- Two of these, in mesh with each other, carry a robot's tool drive sideways from one upright shaft to the next, at 1:1.
- Shafts: Ø15, 106 mm apart, each with a 5 × 5 × 14 key.
- Datum: the top of the inner ring of each shaft's 15 × 32 × 9 bearing, heights upward. The gear rests on this ring; the shaft ends at 30 mm and the key is centred at 18 mm.
- One shaft rises through a Ø34 bore up to 11 mm. Screw heads round it reach 16 mm.
- The gear room is Ø115 round each shaft, and its cover lies at 33 mm.
- Torque 24 N m, up to 34 N m in stops, both ways, at up to 1,900 rpm.
- Grease; low backlash at a tight cost.
- 4,000 a year.

At 1:1 and 106 mm, module 2 gives 53 teeth on each gear, and one part serves both shafts. The tips reach Ø110, 2.5 mm inside the room's wall.

The teeth must lie above the screw heads, so they start at 17 mm. At 13 mm wide they end level with the shaft, 3 mm under the cover. In a stop they carry 34/0.053 = 640 N, about 60 MPa at the root, so the narrow face is enough.

Below the teeth a Ø30 hub passes the Ø34 bore with 2 mm all round. Its last 2 mm are only Ø19, so that it touches the bearing's inner ring and not the seal beside it. The Ø14.98 bore is pressed on the shaft over 30 mm, and the key backs it up.

The gear is turned from 16MnCr5, hobbed, shaved, and nitrided without a quench to keep the teeth true. This saves the cost of grinding the flanks. Lapping in pairs would spoil them: on parallel shafts they do not slide at the pitch line, so only their tips and roots would wear.

The model, in build123d:

```python
"""J6 spur gear."""

import math
from dataclasses import dataclass
from build123d import *

TAP_DRILL = {3: 2.5, 4: 3.3, 5: 4.2, 6: 5, 8: 6.8, 10: 8.5, 12: 10.2, 14: 12.5, 16: 14, 20: 17.5, 24: 22}
COUNTERBORE = {4: 8, 5: 10, 6: 11, 8: 14, 10: 18, 12: 20, 16: 26, 20: 33}
LEAD_IN = 0.5
PRESS = 0.02  # interference of a hub on its shaft
CUT = Mode.SUBTRACT


def level(z):
    return Plane.XY.offset(z)


def polar(radius, angle):
    return radius * math.cos(math.radians(angle)), radius * math.sin(math.radians(angle))


def oblong(x0, x1, y0, y1, r=0):
    return [(x0, y0, r), (x1, y0, r), (x1, y1, r), (x0, y1, r)]


def outline(points, at=Plane.XY):
    """A closed sketch through (u, v) or (u, v, corner radius)."""
    with BuildSketch(at) as sketch:
        Polygon(*[p[:2] for p in points], align=None)
        for r in sorted({p[2] for p in points if len(p) > 2 and p[2]}):
            rounded = [p[:2] for p in points if r in p[2:]]
            fillet([v for v in sketch.vertices() if any(math.dist((v.X, v.Y), p) < 0.001 for p in rounded)], r)
    return sketch.sketch


def rounded_prism(points, at, height, edge):
    with BuildPart() as prism:
        extrude(outline(points, at), height, dir=at.z_dir)
        fillet(prism.faces().filter_by(Axis(at.origin, at.z_dir)).edges(), edge)
    return prism.part


def slab(points, low, high, at=Plane.XY, mode=Mode.ADD, edge=0, draft=0):
    """Extrudes an outline between two heights of a plane, with rounded edges or with draft."""
    if edge:
        add(rounded_prism(points, at.offset(low), high - low, edge), mode=mode)
    else:
        extrude(outline(points, at.offset(low)), high - low, dir=at.z_dir, taper=draft, mode=mode)


def turned(profile, at=Plane.XY, mode=Mode.ADD):
    """Revolves a profile in (radius, height) about a plane's normal."""
    revolve(outline(profile, Plane(at.origin, at.x_dir, -at.y_dir)), Axis(at.origin, at.z_dir), mode=mode)


def disc(d, low, high, at=Plane.XY, mode=Mode.ADD, bore=0):
    turned(oblong(bore / 2, d / 2, low, high), at, mode)


def steps(rows, inside=False):
    """Rows of (diameter, from, to) as a contour in (radius, height), with a lead-in on each outer corner."""
    way, contour = -1 if inside else 1, []
    for k, (d, z0, z1) in enumerate(rows):
        r, eased = d / 2, d / 2 - way * LEAD_IN
        first = d and (k == 0 or way * (d - rows[k - 1][0]) > 3 * LEAD_IN)
        last = d and (k == len(rows) - 1 or way * (d - rows[k + 1][0]) > 3 * LEAD_IN)
        contour += [(eased, z0), (r, z0 + LEAD_IN)] if first else [(r, z0)]
        contour += [(r, z1 - LEAD_IN), (eased, z1)] if last else [(r, z1)]
    return contour


@dataclass
class Round:
    """A turned shape: its outer and inner contour in (radius, height), both rising."""

    outer: list
    inner: list = ()

    @property
    def profile(self):
        return self.outer + (list(self.inner[::-1]) or [(0, self.outer[-1][1]), (0, self.outer[0][1])])


def stepped(outer, inner=()):
    return Round(steps(outer), steps(inner, inside=True))


def hole_shape(holes):
    with BuildPart() as hole:
        disc(holes.d, -holes.depth, 0)
        if holes.kind == "tap":
            disc(TAP_DRILL[holes.size], -holes.drilled, 0)
        if holes.sink:
            disc(COUNTERBORE[holes.size], -holes.sink, 0)
    return hole.part.solid()


def drill(*sets):
    if sets:
        add([mouth * shape for holes, shape in zip(sets, map(hole_shape, sets)) for mouth in holes.mouths], mode=CUT)


@dataclass
class Key:
    """A parallel key to DIN 6885; it lies on the +x side of its shaft."""

    width: float
    height: float
    length: float
    seat: float

    def top(self, shaft):
        return shaft / 2 - self.seat + self.height

    def way(self, shaft):
        return self.top(shaft) + 0.3

    def place(self, shaft, z):
        return Pos(shaft / 2 - self.seat, 0, z)


def keyway(key, shaft, low, high):
    slab(oblong(0, key.way(shaft), -key.width / 2, key.width / 2), low, high, mode=CUT)


INNER_D = 15
SMALL_KEY = Key(5, 5, 14, 3)
MODULE, PRESSURE_ANGLE = 2, 20
BACKLASH, SPUR_BACKLASH = 0.06, 0.09  # off each tooth; the second is for spur gears on fixed centres, as here


def half_tooth(radius, module, teeth, thinning):
    """Half the angle, in degrees, that an involute tooth takes at a radius."""
    involute = lambda a: math.tan(a) - a
    pitch, angle = module * teeth / 2, math.radians(PRESSURE_ANGLE)
    return math.degrees((math.pi * module / 2 - thinning) / (2 * pitch) + involute(angle) - involute(math.acos(min(pitch * math.cos(angle) / radius, 1))))


def gap_flank(module, teeth, dedendum=1.25, thinning=BACKLASH):
    """One flank of the tooth gap on +x: its root, and three points of the involute."""
    pitch = module * teeth / 2
    root, tip = pitch - dedendum * module, pitch + 1.1 * module
    start = max(pitch * math.cos(math.radians(PRESSURE_ANGLE)), root + 0.25 * module)
    return [polar(r, 180 / teeth - half_tooth(r, module, teeth, thinning)) for r in (root, start, (start + tip) / 2, tip)]


def gap_sketch(flank, at):
    other = [(x, -y) for x, y in flank]
    with BuildSketch(at) as gap:
        with BuildLine():
            Polyline(flank[1], flank[0], other[0], other[1])
            ThreePointArc(*flank[1:])
            ThreePointArc(*other[1:])
            Polyline(flank[3], (flank[3][0] + 1, 0), other[3])
        make_face()
    return gap.sketch


def cut_teeth(module, teeth, low, high, thinning=BACKLASH):
    """Leaves a tooth on +x."""
    gap = extrude(gap_sketch(gap_flank(module, teeth, thinning=thinning), level(low)), high - low, mode=Mode.PRIVATE)
    with PolarLocations(0, teeth, 180 / teeth):
        add(gap, mode=CUT)


def tip_d(teeth):
    return MODULE * (teeth + 2)


@dataclass
class Spur:
    teeth: int
    face: tuple
    blank: Round
    shaft: float
    key: Key
    keyed: tuple
    holes: tuple = ()


J6_SPUR = Spur(53, (17, 30), stepped([(19, 0, 2), (30, 2, 17), (tip_d(53), 17, 30)], [(INNER_D - PRESS, 0, 30)]), INNER_D, SMALL_KEY, (0, 30))
g = J6_SPUR

with BuildPart() as gear:
    turned(g.blank.profile)
    keyway(g.key, g.shaft, *g.keyed)
    drill(*g.holes)
    cut_teeth(MODULE, g.teeth, *g.face, SPUR_BACKLASH)

result = gear.part
```
